- Carries two circuit boards between the side plates of a small helicopter, and helps to hold the plates apart.
- Datum: tray centre, top face; x across, y aft.
- Side plates: inner faces at x ±110. M5 screws come from outside at y ±90, 16 below the top face, with no access for a spanner inside.
- Board 1: centre (0, −62), M3 fixings at ±65, ±45 from it; its cover has M5 screws at ±82, 0.
- Board 2: centre (−30, 60), M3 fixings at ±43, ±45; its cover has M5 screws at ±60, 0.
- Both boards are cooled from below. An antenna lead passes down at (75, 43).
- Load: 1 kg in all, at 8.6 g. Damp, salty air. Ten a year.

A channel of bent sheet gives a flat deck and two fixing faces in one piece. I use 1.9 mm 5052, which bends cleanly at a 2 mm inside radius, cut by laser and anodised.

The deck is 220 mm wide, to fill the space between the plates, and 240 mm long. Both sides turn down 26 mm. These flanges stiffen the deck and put the side screws where they are wanted; 84 N on landing is little for this section.

Nobody can hold a nut inside, so the M5 points have 6.4 mm holes for clinch nuts, in the flanges and under the covers. The boards' points are 4.2 mm holes for pressed-in standoffs.

A 76 mm hole under each board lets air in and saves mass. A 52 mm hole at (70, 60) passes the antenna lead with room for its plug.

CAD program (CadQuery, mm):

```python
"""Aft tray."""

import cadquery as cq


def corners(a, b):
    return [(-a, -b), (a, -b), (a, b), (-a, b)]


PLATE_X = 110
TRAY_T, TRAY_R, TRAY_FLANGE, TRAY_L, TRAY_BOLT = 1.9, 2, 26, 240, 16
TRAY_BOLT_Y = 90
CLINCH_HOLE = {5: 6.4, 6: 8.7}


def channel(long, bolts):
    """Bent sheet between the side plates: its back on z = 0, its flanges down."""
    x, t, r = PLATE_X, TRAY_T, TRAY_R
    base = cq.Workplane("XY", origin=(0, 0, -TRAY_FLANGE))
    inside = (
        base.box(2 * (x - t), long, TRAY_FLANGE - t, centered=(True, True, False))
        .edges("|Y and >Z")
        .fillet(r)
    )
    return (
        base.box(2 * x, long, TRAY_FLANGE, centered=(True, True, False))
        .edges("|Y and >Z")
        .fillet(r + t)
        .cut(inside)
        .copyWorkplane(cq.Workplane("YZ", origin=(x, 0, 0)))
        .pushPoints([(s * bolts, -TRAY_BOLT) for s in (1, -1)])
        .hole(CLINCH_HOLE[5])
    )


POWER_BOARD_AT, POWER_BOARD, BUS_BOARD_AT, BUS_BOARD = (0, -62), (140, 100), (-30, 60), (96, 100)
STANDOFF_HOLE = 4.2
BOARDS = {"Power": (POWER_BOARD_AT, POWER_BOARD), "Bus": (BUS_BOARD_AT, BUS_BOARD)}


def cover_screws(size, at=(0, 0)):
    return [(at[0] + s * (size[0] / 2 + 12), at[1]) for s in (1, -1)]


def board_screws(size, at=(0, 0)):
    return [(at[0] + u, at[1] + v) for u, v in corners(size[0] / 2 - 5, size[1] / 2 - 5)]


TRAY_HOLES = [(52, [(70, 60)])]
for at, size in BOARDS.values():
    TRAY_HOLES += [
        (STANDOFF_HOLE, board_screws(size, at)),
        (CLINCH_HOLE[5], cover_screws(size, at)),
        (76, [at]),
    ]

part = channel(TRAY_L, TRAY_BOLT_Y)
for d, spots in TRAY_HOLES:
    part = part.copyWorkplane(cq.Workplane("XY")).pushPoints(spots).hole(d)

result = part
```
